This shell holds the crank bearings of a bicycle and sits on the end of a 32 x 4 mm steel strut, which meets it square at its middle. Distances are from that middle. The two sealed bearings are 6203 (17 x 40 x 12 mm), and the spindle's shoulders hold their inner rings from 48 mm outward on each side; between them the spindle is 20 mm thick. Screw heads on the turning chainring reach in to 67.7 mm on one side. A rider standing on one pedal loads the nearer bearing with about 3.6 kN, chain pull included, and twists the joint with the strut by 196 Nm. Water and road salt reach it. We need 3,000 a year.

The shell must weld to a steel strut and still hold two bearings in line, so it is S355, turned from thick tube: 45 mm outside, 36 mm bore, 120 mm long. Its ends at 60 mm are flush with the bearings' outer faces and leave 7.7 mm to the passing screw heads.

Each seat is 39.99 mm across, a light press fit that I back with retaining compound. It is 12.1 mm deep. The extra 0.1 mm lets the spindle's shoulders place the bearings, so that the two seat floors do not pinch them. The wall is 2.5 mm round the bearings and 4.5 mm in the middle, where the strut is welded and the twist comes in.

Welding distorts the bore. The seats are therefore left 0.1 mm a side small and bored in line afterwards, both in one clamping, then masked for powder coating. A hone would follow the distorted seats and could not run out past their floors.

CAD program (OpenSCAD, mm):

```openscad
// Crank shell.

$fn = 96;

CRANK_BEARING = [17, 40, 12, 24.4];
CRANK_SEAT = CRANK_BEARING[1] - 0.01;
END_FLOAT = 0.1;
SHELL_D = 45;  // crank shell
SHELL_BORE = 36;
SHELL_L = 120;
eps = 0.01;

function seat_depth(bearing, rows = 1) = rows * bearing[2] + END_FLOAT;

end = SHELL_L / 2;
depth = seat_depth(CRANK_BEARING);

// A bore with a seat at each end
difference() {
    cylinder(d = SHELL_D, h = SHELL_L, center = true);
    cylinder(d = SHELL_BORE, h = SHELL_L + 2 * eps, center = true);
    translate([0, 0, end - depth])
        cylinder(d = CRANK_SEAT, h = depth + eps);
    translate([0, 0, -end - eps])
        cylinder(d = CRANK_SEAT, h = depth + eps);
}
```
